At each end of a slat conveyor, small bottles must slide between the chain and the next machine without tipping. This plate bridges the gap.

- Datum: the crown of the chain, where it starts to turn down round a 66 mm radius.
- Bottles: 20 mm across, up to 40 g, upright, pushed along by those behind.
- Support: a flat shelf 0.7 mm below the crown, from 20 to 80 mm beyond it. The next machine starts at 84 mm. The shelf has two M4 screw holes at 54 mm, 22 mm either side of the lane's middle.
- The running face must lie just below the chain's level, and the plate must not rub hard on the moving chain.
- Chain: flat slats 63.5 mm wide, at 38.1 mm pitch.
- Wet with spilt product at times.
- 80 a year.

A bottle starts to tilt once its middle passes the crown. Its front edge is then 10 mm ahead, so I put the plate's nose there.

Ten millimetres out, the chain has dropped only 66 - √(66² - 10²) = 0.76 mm. The plate must fit between that and the chain's level, which calls for thin strip. At 0.3 mm on the shelf its face lies 0.4 mm below the crown and its underside clears that curve by about 0.06 mm. The slats are flat, though, and their ends stand out from the curve as they turn, so contact is to be tested on the running chain. The screw holes are slots with 5 mm of travel, 2.5 mm each way, for setting the nose there. The plate's tail ends 1.5 mm short of the next machine, a gap that a 20 mm bottle slides across. A gap of 0.5 mm would be too little to draw the nose back from a slat that rubs. With 1.5 mm the nose can go back to where the curve has dropped 1.0 mm and clears the underside by 0.3 mm. A bottle's middle is then 1.5 mm past the crown when its front edge reaches the nose. On the curve it leans by 1.5 / 66, or 1.3°, and that edge is 0.24 mm down, still above the plate's face at 0.4 mm. On flat slats it may lean more, so that setting is to be tested with bottles too.

Hard-rolled 301 stays flat at this thickness, springs back if a slat touches it and resists the product. The nose overhangs the shelf by 10 mm, and a 40 g bottle bends it by less than 0.01 mm. The plate measures 72.5 x 63.5 mm; it is laser-cut and needs no bending.

The model, in CadQuery:

```python
"""Dead plate. A springy shim, from its nose. It lies just under the chain's level and takes a bottle before this starts to tilt."""

import cadquery as cq

BOX_T = 2
CLEAR = {4: 4.5, 5: 5.5, 6: 6.6, 8: 9, 10: 11, 12: 13.5}
CONV_L = 1590
HEAD_X = 715
SLAT_W = 63.5
DEAD_T = 0.3
DEAD_NOSE = 10
DEAD_BOLT_X = 769
DEAD_BOLT_Y = 22
COVER_OUT = CONV_L / 2 + 2 * BOX_T

nose = HEAD_X + DEAD_NOSE
length = COVER_OUT - 1.5 - nose  # the gap at the tail lets the nose be drawn back from the slats

result = (
    cq.Workplane("XY")
    .box(length, SLAT_W, DEAD_T, centered=(False, True, False))
    .edges("|Z")
    .fillet(2)
    .faces(">Z")
    .workplane(origin=(0, 0, 0))
    .pushPoints([(DEAD_BOLT_X - nose, s * DEAD_BOLT_Y) for s in (-1, 1)])
    .slot2D(CLEAR[4] + 5, CLEAR[4])
    .cutThruAll()
)
```
